We need a closure for the underside of a small worm gear housing, which turns the thumb of a bionic hand. It also holds the lower bearing of the thumb's upright shaft.

Take the housing's lower rim as zero, upward into the housing. The opening is bored 22 mm, 2 mm deep, in an aluminium wall of 23.6 mm outside diameter. The bearing is a flanged bronze bush, 7.03 mm outside, put in from the inner side. Its flange must rest at +1.8, and its plain part reaches 2.65 mm down from there. An arm fixed to the shaft turns below, its upper face at −0.9.

The bush presses sideways with up to 200 N when the thumb is loaded; along the shaft there are up to 45 N. The bush must stay in line with a second one above it. The gear is greased, and must be accessible for repair without spare room for screw heads. 200 a year.

Only 0.9 mm is free below the rim, so screws are out. The cap is a press fit: 22.03 mm in the 22 mm bore. That also centres the bush on the housing's own bore, which keeps it in line with the upper one.

It is a plain disc, turned from 6061 bar in one chucking, so that the outside and the bush's 7 mm seat run true to each other. Aluminium in an aluminium housing keeps the fit when it warms.

A flange, 0.7 mm thick and as wide as the housing, stops the cap on the rim. That leaves 0.2 mm to the turning arm, which keeps the cap from working out. The whole cap is 2.5 mm thick and puts the bush's flange at +1.8. The seat's lead-in takes 0.3 mm of that and the chamfer on the bush's end 0.15 mm, so the side load is 200 / (7 × 2.05) = 14 MPa in the seat.

The inner edge and the seat's mouth have lead-ins for pressing. For repair, the housing comes off the hand, the arm comes off the shaft, and the worm is screwed out, as the wheel on the shaft wraps it and can't slide past. The shaft then pushes the cap out, with its wheel against the bush's flange.

The part in build123d (millimetres):

```python
"""Gear cap. z = 0 is the flange's outer face, and z points into the housing, whose rim lies at z = 0.7."""

import math
from build123d import *

PRESS = 0.03
LEAD_IN = 0.3
GEARCASE_R = 11.8
GEARCASE_WALL = 2.5
CAP_D = 22
CAP_FLANGE = 0.7
SWING_BUSH = 7


def outline(corners):
    """A face through corners (a, b) or (a, b, radius)."""
    points, runs = [Vector(c[0], c[1]) for c in corners], []
    for i, c in enumerate(corners):
        here = points[i]
        back, on = (points[i - 1] - here).normalized(), (points[(i + 1) % len(points)] - here).normalized()
        radius, half = c[2] if len(c) > 2 else 0, math.radians(back.get_angle(on)) / 2
        reach = radius / math.tan(half)
        runs.append((here + back * reach, here + (back + on).normalized() * (radius / math.sin(half) - radius), here + on * reach) if radius else (here,))
    edges = []
    for run, following in zip(runs, runs[1:] + runs[:1]):
        edges += [Edge.make_three_point_arc(*run)] if len(run) > 1 else []
        edges += [Edge.make_line(run[-1], following[0])] if (run[-1] - following[0]).length > 1e-6 else []
    return Face(Wire(edges))


def spun(corners, place=Location(), mode=Mode.ADD):
    """Revolves a half section (radius, z)."""
    revolve(place * Plane.XZ.location * outline(corners), place.z_axis, mode=mode)


def cap_section():
    """It stops on its flange, and the arm on the shaft keeps it in; with the arm and the worm out, the shaft pushes it out."""
    r, hole = (CAP_D + PRESS) / 2, SWING_BUSH / 2
    return [(hole, 0), (GEARCASE_R, 0), (GEARCASE_R, CAP_FLANGE), (r, CAP_FLANGE), (r, GEARCASE_WALL - 0.4), (r - 0.25, GEARCASE_WALL), (hole + LEAD_IN, GEARCASE_WALL), (hole, GEARCASE_WALL - LEAD_IN)]


with BuildPart() as cap:
    spun(cap_section())

result = cap.part
```
